Two RF generators stand side by side in a 19-inch bay, two units high. Each needs one bracket that fixes its outer side to the rack post. The bay's rails carry the weight.

- The same piece must fit the left or the right side of a case.
- Post: M6 screws 16.55 mm outside the case's side wall, 76.2 mm apart, centred on the case's height. Allow for posts that stand up to 1.5 mm out of place sideways.
- Wall: M3 threads 22 and 40 mm behind the post's front face, 36 mm above and below mid-height.
- Room: 25.3 mm outward from the wall in front of the post, 9 mm beside the wall behind it, 88.9 mm in height.
- Load: 150 N along the case, either way, taken at the wall.
- Dry indoor air; 800 a year.

An angle section already has the two faces that this job needs, so I saw the ear from 25 x 50 x 3 mm aluminium angle. Only the slots, the screw holes and two rounded corners remain to be cut, and then it is painted.

It is 88 mm long, to suit two rack units. Holes and slots are symmetrical about mid-height. Turned over, the same piece therefore fits the other side.

The slots are 10 x 7 mm. An M6 screw can shift 2 mm to either side in them, which covers the posts' error.

The 50 mm leg lies along the wall and takes four countersunk M3 screws. Their heads end flush, so the ear adds only its 3 mm to the width behind the post.

The weakest section is at the first row of screws, where two countersinks leave (88 - 2 x 6.8) x 3² / 6 = 112 mm³. There 150 N x 15.05 mm gives about 20 MPa, which is low for 6063-T6.

CAD program (build123d, mm):

```python
"""Rack ear, drawn for the right side: x runs outward from the case's wall, z up from mid-height,
and y back from the ear's own front face, which lies 3 mm in front of the post's."""

from build123d import *

WIDTH = 216
HEIGHT = 88
MID = HEIGHT / 2
CLEAR = {2.5: 2.9, 3: 3.4, 4: 4.5, 5: 5.5}
EAR = (25, 50)
EAR_T = 3
EAR_R = 3
EAR_SLOT, EAR_SLOT_X, EAR_SLOT_PITCH = (10, 7), 465.1 / 2 - WIDTH, 76.2  # EIA-310, 2U, two cases abreast
EAR_SCREWS = [(y, v) for y in (25, 43) for v in (-36, 36)]
COUNTERSINK = {3: 6.8, 4: 9.1}
CUT = Mode.SUBTRACT

with BuildPart() as ear:
    with BuildSketch():
        Rectangle(EAR[0], EAR_T, align=Align.MIN)
        Rectangle(EAR_T, EAR[1], align=Align.MIN)
    extrude(amount=MID, both=True)
    fillet(ear.edges().filter_by(Axis.Y).group_by(Axis.X)[-1], EAR_R)
    with BuildSketch(Plane.XZ), Locations((EAR_SLOT_X, 0)), GridLocations(0, EAR_SLOT_PITCH, 1, 2):
        SlotOverall(*EAR_SLOT)
    extrude(amount=-EAR_T, mode=CUT)
    with Locations(Plane.YZ.offset(EAR_T)), Locations(*EAR_SCREWS):
        CounterSinkHole(CLEAR[3] / 2, COUNTERSINK[3] / 2, EAR_T, 90)

result = ear.part
```
